The steel frame of a 120 V piezo stage must be connected to an earth wire, and this small part makes the connection.

- Seat: a 1.6 mm wire-cut hole, 2 mm long, in hardened stainless steel. It opens at the rear into a 2.2 mm counterbore, whose floor is the datum.
- A cover lies 1.55 mm behind that floor.
- The wire is AWG30 and is soldered on at the bench. The part then travels on its wire through a 2.2 mm hole before it is fitted from the rear.
- It has to stay tight and conducting from -20 to 80 °C with no screw or later access. It carries current only in a fault.
- Yearly need: 500.

Copper solders readily and is soft enough to press into hardened steel without harming the hole. The pin is turned from bar and parted off.

The shank measures 1.63 mm, which gives 0.03 mm of interference in the 1.6 mm hole, and it fills the full 2 mm length. A 0.15 mm chamfer leads it in. A small pip, 0.2 mm high, stands on that end.

The head is the stop. At 2.1 mm it is wider than the seat but still passes the 2.2 mm hole on its wire. Behind it a post, 0.8 mm in diameter and 0.9 mm long, takes the solder joint. Head and post together stand 1.2 mm behind the counterbore floor, which leaves 0.35 mm to the cover.

The part in CadQuery (millimetres):

```python
"""Earth pin. z = 0 where its head stops on the frame."""

import cadquery as cq

FRAME_T = 7
SMALL_EDGE = 0.15
EARTH_SEAT_D = 1.6  # the hole's waist, which takes the earth pin
STACK_H = 2
PAD_TOP = FRAME_T - 2.8
PAD_FOOT = PAD_TOP - STACK_H
PIN_D, PIN_L, PIP_D, PIP_H = EARTH_SEAT_D + 0.03, PAD_TOP - PAD_FOOT, 0.9, 0.2
HEAD_D, HEAD_T, POST_D, POST_L = 2.1, 0.3, 0.8, 0.9  # stop and solder post

result = (
    cq.Workplane("XZ")
    .polyline(
        [
            (0, -HEAD_T - POST_L),
            (POST_D / 2, -HEAD_T - POST_L),
            (POST_D / 2, -HEAD_T),
            (HEAD_D / 2, -HEAD_T),
            (HEAD_D / 2, 0),
            (PIN_D / 2, 0),
            (PIN_D / 2, PIN_L - SMALL_EDGE),
            (PIN_D / 2 - SMALL_EDGE, PIN_L),
            (PIP_D / 2, PIN_L),
            (PIP_D / 2 - PIP_H, PIN_L + PIP_H),
            (0, PIN_L + PIP_H),
        ]
    )
    .close()
    .revolve(360, (0, 0, 0), (0, 1, 0))
)
```
